If a gantry's vertical arm runs away downward, a block on its rear face must land on a buffer. Design that block. 120 a year.

Use the arm's centre line and rear face as datums, with zero height at the level where the buffer is met. The buffer's head is 24 mm across. Its axis is 37 mm behind the face and 19 mm to one side of the centre line. It pushes up with about 12 kN.

The arm is an aluminium extrusion with an 11 mm wall here, open inside. Between two raised shoulders you have a flat strip 60 mm wide, and the arm ends 65 mm above zero. The block may not slip or turn after a hit, and it has to come off so that the arm can be drawn out.

The block is 58 mm wide, 60 mm high and 50 mm deep, which fits between the shoulders and reaches past the buffer head's rear edge at 49 mm. The head overhangs its side by 2 mm. Milled 6061-T6 is strong enough: the load spreads over nearly the whole head.

The blow acts 37 mm off the face and tries to peel the lower edge away, with 12 kN x 37 mm = 444 Nm. Two of the four M8 screws sit low, 50 mm below the pivoting top edge, and take about 4.4 kN each.

Shear goes to an 8 mm dowel almost in line with the buffer, 18 mm off centre. Without help from friction it sees 12 kN / 50 mm² = 239 MPa. That is a lot for a soft pin, so this joint needs a test. A second 8 mm hole, 36 mm away, takes a diamond pin that keeps the block level and forgives the spacing.

The model, in OpenSCAD:

```openscad
// Drop stop.

$fn = 96;
eps = 0.01;

CLEARANCE = 9;     // M8
COUNTERBORE = 14;  // M8
LEAD_IN = 0.5;     // chamfer on bores, spigots and shaft ends

DROP_STOP = [58, 50, 60];
SCREW_SUNK = 10;
DROP_DOWEL = [8, 24];
PIN_HEAD = 16;     // diamond locating pin DIN 6321 C 8 x 16
SEAT_DEPTH = PIN_HEAD + 1;

// The holes go down along -z from their mouths.
module cleared(depth) {
    translate([0, 0, -depth - eps])
        cylinder(d = CLEARANCE, h = depth + 2 * eps);
    translate([0, 0, -SCREW_SUNK])
        cylinder(d = COUNTERBORE, h = SCREW_SUNK + eps);
}

module seat(d, depth) {
    rotate_extrude()
        polygon([
            [0, -depth],
            [d / 2, -depth],
            [d / 2, -LEAD_IN],
            [d / 2 + LEAD_IN + eps, eps],
            [0, eps]
        ]);
}

difference() {
    translate([-DROP_STOP[0] / 2, 0, 0])
        cube(DROP_STOP);

    for (x = [-18, 18]) {
        for (z = [10, 50])
            translate([x, DROP_STOP[1], z])
                rotate([-90, 0, 0])
                    cleared(DROP_STOP[1]);

        translate([x, 0, DROP_STOP[2] / 2])
            rotate([90, 0, 0])
                seat(DROP_DOWEL[0], SEAT_DEPTH);
    }
}
```
